A flat light panel glows through a window in the front of a robot's body, and needs a holder on the tray behind it. Datum is the tray's top at the middle of its front edge. The panel's back is centred 42 mm ahead and 96 mm up, and its top leans back by 7.5°. It is 15.5 mm thick, has four M4 threads on a 75 mm square, weighs 0.52 kg, and its plug starts 70 mm to one side. The tray offers two M4 threads 44 mm apart, 21 mm behind the edge. Beside them is a cable grommet, whose near end is 45 mm from the middle; it reaches from 7 to 35 mm behind the edge. Kerb strikes raise the panel's load to 13 N. The robot is built 150 times a year.

The panel is light, so a single folded angle of 1.9 mm 5052 is enough. The upright leg is 96 mm wide and runs 50 mm past the panel's centre, which leaves at least 8 mm of sheet round the outer holes and stays clear of the plug. The bend closes to 82.5°, so the panel leans with the body's front and needs no wedges.

The foot reaches back over the tray to the two screws. At full width it would foul the grommet, so it is cut down to 72 mm there. Both sides are cut alike, and the blank has no wrong way round.

The weakest place is this narrow foot at the tray's edge: 13 N x 50 mm/(72 x 1.9²/6) = 15 MPa. All holes are 4.5 mm, for M4 screws into threads in panel and tray.

CAD program (build123d, mm):

```python
"""Panel bracket, drawn where it sits in the robot: the origin is the floor under the middle of the axle, and the front is toward -y.
The brief's datum, the tray's top at the middle of its front edge, is at (0, -181.9, 745)."""

import math
from build123d import *

SEAM_Z = 695
BODY_HALF_L = 293
LEAN, BELLY_R = 7.5, 3200                       # the wall is an arc up to the seam, and leans straight above it
PANEL_Z = 844
THIN = 1.9
THICK = 3.04
BEND_R = {THIN: 2.5, THICK: 3.5}
UPRIGHT = 30
UPRIGHT_Y = 165
FRAME_Y = UPRIGHT_Y + UPRIGHT / 2
TRAY_Z = (352, 590, 745)
CLEAR = {3: 3.4, 4: 4.5, 5: 5.5, 6: 6.6, 8: 9, 10: 11}
X, Y, Z = Vector(1, 0, 0), Vector(0, 1, 0), Vector(0, 0, 1)
BOTH = (-1, 1)
DOWN = (Align.CENTER, Align.CENTER, Align.MAX)


def sin(degrees):
    return math.sin(math.radians(degrees))


def cos(degrees):
    return math.cos(math.radians(degrees))


def tan(degrees):
    return math.tan(math.radians(degrees))


BELLY_Z = SEAM_Z - BELLY_R * sin(LEAN)


def face(at, way):
    """A plane that looks along way; on a wall its y points up."""
    way = Vector(way).normalized()
    return Plane(origin=at, x_dir=X if abs(way.Z) > 0.9 else Z.cross(way), z_dir=way)


def seat(at, way=Z):
    """Where a screw's head bears, its shank pointing against way."""
    return face(at, way).location


def sunk(seats, depth):
    return [s * Pos(0, 0, -depth) for s in seats]


def within(places, seats):
    return [place * s for place in places for s in seats]


def grid(w, h, z=0, way=Z):
    return [seat((sx * w / 2, sy * h / 2, z), way) for sx in BOTH for sy in BOTH]


def drawn_in(z):
    """How far the body's wall has drawn in at height z."""
    return BELLY_R - math.sqrt(BELLY_R ** 2 - (min(z, SEAM_Z) - BELLY_Z) ** 2) + max(z - SEAM_Z, 0) * tan(LEAN)


def on_body(wall, along, z):
    """The place on the body's skin over an upright plane."""
    slope = math.degrees(math.asin((min(z, SEAM_Z) - BELLY_Z) / BELLY_R))
    return wall.location * Pos(along, z, -drawn_in(z)) * Rot(-slope, 0, 0)


BODY_FRONT = face((0, -BODY_HALF_L, 0), -Y)
ABOUT_TURN = Rot(0, 0, 180)
SIDES = [Location(), ABOUT_TURN]                # left and right, or front and rear
BRACKET_SCREWS = [within(sides, [seat((sx * 22, -UPRIGHT_Y + 4, z + THIN)) for sx in BOTH]) for sides, z in zip((SIDES, SIDES[:1]), TRAY_Z[1:])]
PANEL = on_body(BODY_FRONT, 0, PANEL_Z)
LIGHT_PANEL_DEPTH = 22
LIGHT_PANEL = PANEL * Pos(0, 0, -LIGHT_PANEL_DEPTH)
LIGHT_PANEL_SCREWS = grid(75, 75, -THIN, -Z)        # VESA 75


def block(x0, x1, y0, y1, z0, z1, mode=Mode.ADD):
    with Locations(((x0 + x1) / 2, (y0 + y1) / 2, (z0 + z1) / 2)):
        Box(abs(x1 - x0), abs(y1 - y0), abs(z1 - z0), mode=mode)


def holes(seats, d, depth=12):
    """Holes through the work, from a little over each seat."""
    with Locations(*sunk(seats, -0.5)):
        Cylinder(d / 2, depth + 0.5, align=DOWN, mode=Mode.SUBTRACT)


def fold(plane, points, t, width, r=None):
    """A folded strip, width across the plane. One face runs through the points, with the sheet on their left."""
    r, near = r or BEND_R[t], [Vector(*p) for p in points]
    ways = [(b - a).normalized() for a, b in zip(near, near[1:])]
    lefts = [Z.cross(w) for w in (ways[0], *ways, ways[-1])]
    far = [p + (a + b) * (t / (1 + a.dot(b))) for p, a, b in zip(near, lefts, lefts[1:])]
    with BuildSketch() as section:
        Polygon(*[(p.X, p.Y) for p in near + far[::-1]], align=None)
        for k in range(1, len(ways)):
            inside, outside = (far[k], near[k]) if ways[k - 1].cross(ways[k]).Z > 0 else (near[k], far[k])
            for corner, radius in ((inside, r), (outside, r + t)):
                fillet(section.vertices().sort_by_distance(corner)[0], radius)
    extrude(plane * section.sketch, amount=width / 2, both=True)


at = LIGHT_PANEL.position
with BuildPart() as part:
    fold(Plane.YZ, [(at.Y + 50 * sin(LEAN), at.Z + 50 * cos(LEAN)), (at.Y - (at.Z - TRAY_Z[2]) * tan(LEAN), TRAY_Z[2]), (14 - UPRIGHT_Y, TRAY_Z[2])], THIN, 96)
    for sx in BOTH:
        block(sx * 36, sx * 50, -FRAME_Y - 6, 0, TRAY_Z[2] - 1, TRAY_Z[2] + 3, Mode.SUBTRACT)
    holes(BRACKET_SCREWS[1] + within([LIGHT_PANEL], LIGHT_PANEL_SCREWS), CLEAR[4])

result = part.part
```
